A 12 V battery of 2.3 kg has to stay put on the floor of a vacuum lifter that hangs level, on end or on its side, so every direction counts. The case lies on its side and measures 151 x 94 mm by 65 mm high, with edges rounded to 3 mm. Under it is a 4 mm foam pad that should be squeezed to 2.6 mm. Two terminals, 6.3 mm wide, stick out 7 mm from one long side, 63 mm from its middle and 14 and 51 mm above the case's underside. A swinging plate passes 80 mm above the floor, and a flange under it 72.5 mm above. Allow 113 N for shocks of five times the battery's weight. The floor is free beyond both short ends for fixing. Work is outdoors; 150 sets a year.

One cross-shaped blank of 2 mm DC01 holds the battery on five sides. It is laser cut, bent six times and zinc plated; this soft sheet takes the 2 mm inner radius easily, and that radius clears the battery's rounded edges.

Two legs, 40 mm wide, stop the battery lengthways. Two flanges, 30 mm deep, stop it sideways. Inside, the clamp is 152 x 95 mm, so the case has 0.5 mm on each side.

The clamp is 69.6 mm high: 2.6 mm of squeezed pad, 65 mm of battery and its own 2 mm. Its feet reach the floor just as the pad has the right squeeze, and about 3 mm remains below the flange under the swinging plate.

The flanges are only 96 mm long, which leaves nearly 12 mm to the terminals. Each foot is 20 mm long with a 4.5 mm hole for one M4 screw, so a shock of 113 N is shared by two screws.

The part in FreeCAD (millimetres):

```python
"""Battery clamp."""

import FreeCAD as App
import Part
from FreeCAD import Vector

SIDES = (1, -1)
M4_HOLE = 4.5
BATTERY = (151, 94, 65)
PAD_SQUEEZED = 2.6
CLAMP_T, CLAMP_R, CLAMP_LEG_W, CLAMP_FOOT, CLAMP_FLANGE_L, CLAMP_FLANGE_H = 2, 2, 40, 20, 96, 30
CLAMP_H = PAD_SQUEEZED + BATTERY[2] + CLAMP_T
CLAMP_SCREW_X = BATTERY[0] / 2 + CLAMP_T + 12
UP = Vector(0, 0, 1)
EAST = Vector(1, 0, 0)
NEAR = Vector(0, -1, 0)


def outline(corners, origin, x_dir, y_dir):
    """A face through square (x, y) corners; a third number rounds that corner."""
    points = [origin + x_dir * c[0] + y_dir * c[1] for c in corners]
    starts, ends, arcs = [], [], []
    for i, corner in enumerate(corners):
        p = points[i]
        if len(corner) > 2:
            r = corner[2]
            back = (points[i - 1] - p).normalize()
            ahead = (points[(i + 1) % len(points)] - p).normalize()
            start, end = p + back * r, p + ahead * r
            middle = p + (back + ahead) * (r * (1 - 0.5 ** 0.5))
            arcs.append(Part.Arc(start, middle, end).toShape())
        else:
            start = end = p
            arcs.append(None)
        starts.append(start)
        ends.append(end)
    edges = []
    for i, arc in enumerate(arcs):
        if arc:
            edges.append(arc)
        edges.append(Part.LineSegment(ends[i], starts[(i + 1) % len(starts)]).toShape())
    return Part.Face(Part.Wire(edges))


def mirrored(half):
    """Corners on the +y side, followed by their mirror images."""
    return [*half, *[(c[0], -c[1], *c[2:]) for c in reversed(half)]]


def u_section(width, height, t, r):
    """Corners of a folded U, open toward +y, its outer floor on the x axis."""
    w = width / 2
    return [(-w, height), (-w, 0, r + t), (w, 0, r + t), (w, height), (w - t, height), (w - t, t, r), (t - w, t, r), (t - w, height)]


CLAMP_IN = (BATTERY[0] + 1, BATTERY[1] + 1)

t, r, a, top = CLAMP_T, CLAMP_R, CLAMP_IN[0] / 2, CLAMP_H
half = [(top - t, a, r), (0, a, r + t), (0, a + t + CLAMP_FOOT), (t, a + t + CLAMP_FOOT), (t, a + t, r), (top, a + t, r + t)]
hat = outline([(c[1], c[0], *c[2:]) for c in mirrored(half)], Vector(0, CLAMP_LEG_W / 2, 0), EAST, UP)
clamp = hat.extrude(NEAR * CLAMP_LEG_W)
flanges = outline(u_section(CLAMP_IN[1] + 2 * t, CLAMP_FLANGE_H, t, r), Vector(-CLAMP_FLANGE_L / 2, 0, top), NEAR, UP * -1)
clamp = clamp.fuse(flanges.extrude(EAST * CLAMP_FLANGE_L)).removeSplitter()
for s in SIDES:
    clamp = clamp.cut(Part.makeCylinder(M4_HOLE / 2, t, Vector(s * CLAMP_SCREW_X, 0, 0), UP))

result = clamp
Part.show(result)
```
